The encoder at the back of a servo motor needs a closed, IP55 cover, 10,000 a year. Take z = 0 at the cover's front face, x toward the cables, y up: the motor's 46 mm spigot reaches in to z = 3.1, a gasket fills the 0.8 mm ahead of the face, and M3 screws run forward at (±22.8, ±12.8) into threads that start at z = -0.8. The encoder is 40.1 mm across and ends at z = 40.9, its two screwed feet, at top and bottom, reach 22.8 mm from the axis as far back as z = 5.4, and the cover may reach z = 60; on the x = 27 side a flat cable outlet is held by two M2.5 screws at z = 34.3, y = ±9, and a plug 6.9 x 3 mm, which can stand 1.4 mm to either side, must pass inward at z = 34.4. The outline follows a 54 mm square with 5 mm corner grooves, where a driver passes to M4 screws on a 60 mm circle.

A deep cup with a good sealing face is a die casting, here in A380. It is 45.7 mm long with a 2.5 mm end wall, which leaves 2.3 mm behind the encoder.

The die parts at z = 20.7, so the outside drafts both ways and loses less width than with one long taper. The outlet's side has no draft, because its gasket needs a flat seat.

Inside, the bore starts at 46.3 mm round the spigot and narrows by 1.3 degrees a side. Four ribs, 6 mm wide, run down it on the diagonals and land on the spigot's end at z = 3.1. They stop metal on metal, so the gasket's gap is always 0.8 mm.

The plug's window is 11 x 4.6 mm, which clears the plug at both ends of its travel. The cover screws pass through 3.4 mm holes with 6 mm counterbores, 7 mm deep, that hide their heads.

The part in FreeCAD (millimetres):

```python
"""Encoder cover."""

import math

import FreeCAD as App
import Part
from FreeCAD import Vector


def corners(x, y):
    return [(x, y), (-x, y), (-x, -y), (x, -y)]


PITCH = {2: 0.4, 2.5: 0.45, 3: 0.5}
CLEAR = {2: 2.2, 2.5: 2.9, 3: 3.4}
RUN_OUT = 2  # pitches of plain hole under a thread
DRAFT, CORE_DRAFT = 0.7, 1.3
SIDE, LENGTH = 54, 134
FACE_W, GROOVE_R, EDGE_R = 33.4, 5, 1.2
JOINT_AT = 87.5
PARTING_AT = 109
HEAD_BORE = 6
MOUNT_ANGLES = (45, 135, 225, 315)
SPIGOT_D = 46
SPIGOT_H = 3.9
LEAF_AT = JOINT_AT + SPIGOT_H
LEAF_T = 0.3
ENCODER_AT = LEAF_AT + LEAF_T
ENCODER_L = 10.5
LIGHT_AT = ENCODER_AT + ENCODER_L
LIGHT_H = 11
DETECTOR_AT = LIGHT_AT + LIGHT_H
BOARD_T = 1.6
BOARD_GAP = 4
MAIN_AT = DETECTOR_AT + BOARD_T + BOARD_GAP
SOCKET_SIZE = (5, 8.4, 4.6)
GASKET_T, SQUEEZE = 1, 0.2
COVER_AT = JOINT_AT + GASKET_T * (1 - SQUEEZE)
COVER_L, COVER_STEP, COVER_EDGE = LENGTH - COVER_AT, 0.4, 0.6
COVER_BORE, COVER_END = SPIGOT_D + 0.3, 2.5
STOP_RIB_R = 21.6
STOP_RIB_W = 6
COVER_SCREWS = corners(22.8, 12.8)
COVER_SEAT_AT = 127
OUTLET_DRAFT = 2
OUTLET_DEPTH = 4.1
PORT_R = 1.5
SIGNAL_AT = 122.6
SIGNAL_SCREWS = [(0, 9), (0, -9)]
SIGNAL_WINDOW_AT = MAIN_AT + BOARD_T + SOCKET_SIZE[2] / 2
SIGNAL_WINDOW = (11, 4.6)


def lean(length, angle=DRAFT):
    return length * math.tan(math.radians(angle))


def grooved(z, length, step=0):
    """The grooved square, drafted away from z. The outlet side has no draft."""
    half, land = SIDE / 2, FACE_W / 2 + step
    h, d = abs(length), lean(abs(length))
    # wedges taper along y, so they are stood up afterwards
    p = Part.makeWedge(-land, 0, -half, -half + d, -land + d,
                       land, h, half, half - d, land - d)
    p = p.fuse(Part.makeWedge(-half, 0, -land, -land + d, -half + d,
                              half, h, land, land - d, half)).removeSplitter()
    p.rotate(Vector(0, 0, 0), Vector(1, 0, 0), 90 if length > 0 else -90)
    p.translate(Vector(0, 0, z))
    for radius, near in ((EDGE_R, (land, half)), (GROOVE_R, (land, land))):
        lengthwise = [e for e in p.Edges if e.BoundBox.ZLength > h / 2]
        p = p.makeFillet(radius, [
            e for e in lengthwise
            if math.dist(sorted((abs(e.CenterOfMass.x), abs(e.CenterOfMass.y))), near) < 1
        ])
    return p


def drilled(d, depth, start, direction):
    return Part.makeCylinder(d / 2, depth, start, direction)


def rounded(x, z, width, height, r):
    """A rounded rectangle across the x axis."""
    arcs = []
    for i, (cy, cz) in enumerate(corners(width / 2 - r, height / 2 - r)):
        angles = [math.radians(90 * i + a) for a in (0, 45, 90)]
        arcs.append([Vector(x, cy + r * math.cos(a), z + cz + r * math.sin(a)) for a in angles])
    edges = []
    for i, arc in enumerate(arcs):
        edges.append(Part.Arc(*arc).toShape())
        edges.append(Part.LineSegment(arc[2], arcs[(i + 1) % 4][0]).toShape())
    return Part.Wire(edges)


def window(size, z):
    """A cored opening in the outlet side."""
    d = lean(SIDE_WALL, OUTLET_DRAFT)
    outer = rounded(SIDE / 2, z, size[0], size[1], PORT_R)
    inner = rounded(SIDE / 2 - SIDE_WALL, z, size[0] - 2 * d, size[1] - 2 * d, PORT_R - d)
    return Part.makeLoft([outer, inner], True, True)


def tapped(size, depth, start, direction):
    return [
        drilled(size, depth, start, direction),
        drilled(size - PITCH[size], depth + RUN_OUT * PITCH[size], start, direction),
    ]


SIGNAL_TAPS = [(y, SIGNAL_AT - COVER_AT) for _, y in SIGNAL_SCREWS]
SIDE_WALL = 8.5


def cover_room():
    """The bore, with a lead-in at the joint and a rounded end."""
    depth = COVER_L - COVER_END
    r = COVER_BORE / 2
    lead_in = Part.makeCone(r + 0.3, r, 0.3)
    bore = Part.makeCone(r, r - lean(depth, CORE_DRAFT), depth - 0.3, Vector(0, 0, 0.3))
    room = lead_in.fuse(bore)
    room = room.makeFillet(1.5, [e for e in room.Edges if e.CenterOfMass.z > depth - 0.01])
    return room.rotated(Vector(0, 0, 0), Vector(0, 0, 1), MOUNT_ANGLES[0])


def stop_rib():
    """Runs down the cover's bore and lands on the spigot's face."""
    h = LENGTH - COVER_END / 2 - LEAF_AT
    d, w = lean(h, CORE_DRAFT), STOP_RIB_W / 2
    p = Part.makeWedge(STOP_RIB_R, 0, -w, -w - d, STOP_RIB_R - d,
                       STOP_RIB_R + 2, h, w, w + d, STOP_RIB_R + 2)
    p.rotate(Vector(0, 0, 0), Vector(1, 0, 0), 90)
    p.translate(Vector(0, 0, LEAF_AT - COVER_AT))
    return p


def encoder_cover_casting():
    parting, rib = PARTING_AT - COVER_AT, stop_rib()
    p = grooved(parting, COVER_L - parting, step=COVER_STEP)
    p = p.makeFillet(COVER_EDGE, [e for e in p.Edges if e.CenterOfMass.z > COVER_L - 0.01])
    p = p.fuse(grooved(parting, -parting)).removeSplitter()
    p = p.cut(cover_room())
    ribs = [rib.rotated(Vector(0, 0, 0), Vector(0, 0, 1), a) for a in MOUNT_ANGLES]
    p = p.fuse(ribs).removeSplitter()
    return p.cut(window(SIGNAL_WINDOW, SIGNAL_WINDOW_AT - COVER_AT))


holes = []
for x, y in COVER_SCREWS:
    start = Vector(x, y, COVER_L)
    holes.append(drilled(CLEAR[3], COVER_L, start, Vector(0, 0, -1)))
    holes.append(drilled(HEAD_BORE, LENGTH - COVER_SEAT_AT, start, Vector(0, 0, -1)))
for y, z in SIGNAL_TAPS:
    holes += tapped(2.5, OUTLET_DEPTH, Vector(SIDE / 2, y, z), Vector(-1, 0, 0))

result = encoder_cover_casting().cut(holes).removeSplitter()
Part.show(result)
```
